- One of two crossed guards over a lidar on a robot that often topples.
- Datum: the deck's top face, on the lidar's centre axis.
- Lidar: body 65 x 65 mm over its cooling fins and 27 mm high, with a dome reaching 60 mm. It looks all round, so the guard should hide as little as possible. This guard runs along the body's diagonal.
- Deck: flat, reaching 76 mm out on that diagonal.
- Brackets: an M2 screw crosses each foot 66.3 mm out and 6.5 mm up.
- The second guard is 3 mm thick, crosses at 90° and is lowered on afterwards. Over the centre its metal fills the height from 73.15 to 76 mm.
- Load: the robot's weight in a fall, from any side.
- Five a year.

To hide little, the guard should be thin as the lidar sees it and deep the other way. A flat hoop cut from sheet does that: 3 mm thick, edge-on to the sensor, and 6 mm deep. Level with the dome's base, 38 mm up, each leg is 57 mm out and hides about 3°. I rout it from 7075, which springs back from knocks that would bend a softer alloy, and anodise it black.

The outside is an arc of 73 mm radius raised 3 mm, so the crown is at 76 mm, level with the second guard. Inside, 10 mm remains over the dome. The feet widen to 10 mm, which leaves metal around the 2.2 mm screw holes, and blend into the arc with a large radius.

At the crown a slot from above, 3.3 mm wide, lets the second guard drop in. Its floor is at 72.85 mm, 0.3 mm below the other's metal. Only 2.85 mm of depth is left there, the hoop's weakest place, so it needs a drop test.

The part in CadQuery (millimetres):

```python
"""Lower hoop, lying flat as it is routed: y is the height above the deck's top face, and the lidar's axis is at x = 0, z = 1.5."""

import cadquery as cq

SIDES = (-1, 1)
CLEAR = {2: 2.2, 2.5: 2.7, 3: 3.2}  # ISO 273, fine series
ROUTED_R = 1.1  # inside corners and reliefs left by a 2 mm router bit
SLOT_PLAY = 0.3  # a sheet's thickness in a routed slot
HOOP_R, HOOP_DEPTH, HOOP_T, HOOP_RISE, HOOP_FOOT = 73, 6, 3, 3, 10
BRACKET_L = 10
BRACKET_R = HOOP_R - BRACKET_L / 2
BRACKET_HOLE_X = 1.7
BRACKET_HOLE_Z = 6.5
HOOP_HOLES = [(s * (BRACKET_R - BRACKET_HOLE_X), BRACKET_HOLE_Z) for s in SIDES]
open_side = 1

floor, slot_w = HOOP_RISE + HOOP_R - (HOOP_DEPTH + open_side * SLOT_PLAY) / 2, HOOP_T + SLOT_PLAY
opening = (
    cq.Workplane("XY")
    .center(0, HOOP_RISE)
    .circle(HOOP_R - HOOP_DEPTH)
    .extrude(HOOP_T)
    .intersect(cq.Workplane("XY").rect(2 * (HOOP_R - HOOP_FOOT), 4 * HOOP_R).extrude(HOOP_T))
    .edges("|Z")
    .edges(">Y")
    .fillet(2 * HOOP_FOOT)
)
slot_end = floor + open_side * HOOP_DEPTH
relief_y = floor + open_side * ROUTED_R
relief_end = floor + open_side * 2 * ROUTED_R
slot = (
    cq.Workplane("XY")
    .moveTo(-slot_w / 2, floor)
    .lineTo(slot_w / 2, floor)
    .threePointArc((slot_w / 2 + ROUTED_R, relief_y), (slot_w / 2, relief_end))  # reliefs in the slot's corners
    .lineTo(slot_w / 2, slot_end)
    .lineTo(-slot_w / 2, slot_end)
    .lineTo(-slot_w / 2, relief_end)
    .threePointArc((-slot_w / 2 - ROUTED_R, relief_y), (-slot_w / 2, floor))
    .close()
    .extrude(HOOP_T)
)
holes = cq.Workplane("XY").pushPoints(HOOP_HOLES).circle(CLEAR[2] / 2).extrude(HOOP_T)

result = (
    cq.Workplane("XY")
    .moveTo(-HOOP_R, HOOP_RISE)
    .lineTo(-HOOP_R, 0)
    .lineTo(HOOP_R, 0)
    .lineTo(HOOP_R, HOOP_RISE)
    .threePointArc((0, HOOP_RISE + HOOP_R), (-HOOP_R, HOOP_RISE))
    .close()
    .extrude(HOOP_T)
    .cut(opening)
    .cut(slot)
    .cut(holes)
)
```
